Oil passes between a transformer's tank and the expansion drum above it through a level pipe line of 50 mm bore. Your part is the last stretch, from the line's end up into the drum. The bore must not narrow, as a gas relay in the line responds to the flow.

Datum: the line's axis, straight below the drum's axis. The drum's inner floor is 155 mm up and its wall is 3 mm thick. Water and sludge collect on that floor, up to 15 mm deep, and must not run down the line. To the side, a square flange 14 mm thick, bored 55.3 mm, ends with its sealing face 170 mm from the drum's axis. The joints to drum and flange must be oil-tight.

Pressure stays below 50 kPa. The pipe stands outdoors. 300 a year.

One bent pipe needs only the two end welds; an elbow with two straight pieces would add two more oil-tight seams.

The pipe is 55 mm outside with a 2.5 mm wall, which keeps the 50 mm bore and fits the flange's 55.3 mm hole. Pressure puts less than 1 MPa on that wall, so stiffness and welding set it. The material is mild steel S235, painted.

It turns through 90° on an 80 mm middle radius. That leaves 90 mm of straight pipe toward the flange, ample for its 14 mm, and 95 mm of straight pipe upward, which passes squarely through the drum's wall.

The upper end stands 175 mm above the line, 20 mm over the drum's floor. Sludge 15 mm deep stays below the mouth. The side end is flush with the flange's sealing face, 170 mm from the drum's axis.

The part in FreeCAD (millimetres):

```python
"""Feed pipe."""

import math

import FreeCAD as App
import Part
from FreeCAD import Vector

SEAL_GAP = 4
DRUM_X = -1160
DRUM_Z = 1862
DRUM_R = 230
DRUM_T = 3
PIPE_Z = 1480
PIPE_D = 55
PIPE_BORE = 50
PIPE_BEND = 80
RELAY_X = -702
RELAY_L = 185
VALVE_L = 22
VALVE_XS = (-975, RELAY_X + RELAY_L / 2 + SEAL_GAP + VALVE_L / 2)  # the relay can be shut off from both sides
PIPE_WALL, SLUDGE_H = (PIPE_D - PIPE_BORE) / 2, 20  # the feed pipe stands above the drum's floor
FEED_PATH = [(0, DRUM_Z - DRUM_R + DRUM_T + SLUDGE_H - PIPE_Z), (0, 0), (VALVE_XS[0] - VALVE_L / 2 - SEAL_GAP - DRUM_X, 0)]
path = FEED_PATH
outside = PIPE_D
wall = PIPE_WALL
radius = PIPE_BEND

start, second, end = (Vector(x, 0, z) for x, z in path)
bend_start = second + Vector(0, 0, radius)
bend_end = second + Vector(radius, 0, 0)
inset = radius * (1 - math.sqrt(0.5))
bend_middle = second + Vector(inset, 0, inset)
middle = Part.Wire([
    Part.LineSegment(start, bend_start).toShape(),
    Part.Arc(bend_start, bend_middle, bend_end).toShape(),
    Part.LineSegment(bend_end, end).toShape(),
])


def rod(r):
    profile = Part.Wire([Part.makeCircle(r, start, second - start)])
    return middle.makePipeShell([profile], True, False)


result = rod(outside / 2).cut(rod(outside / 2 - wall))
Part.show(result)
```
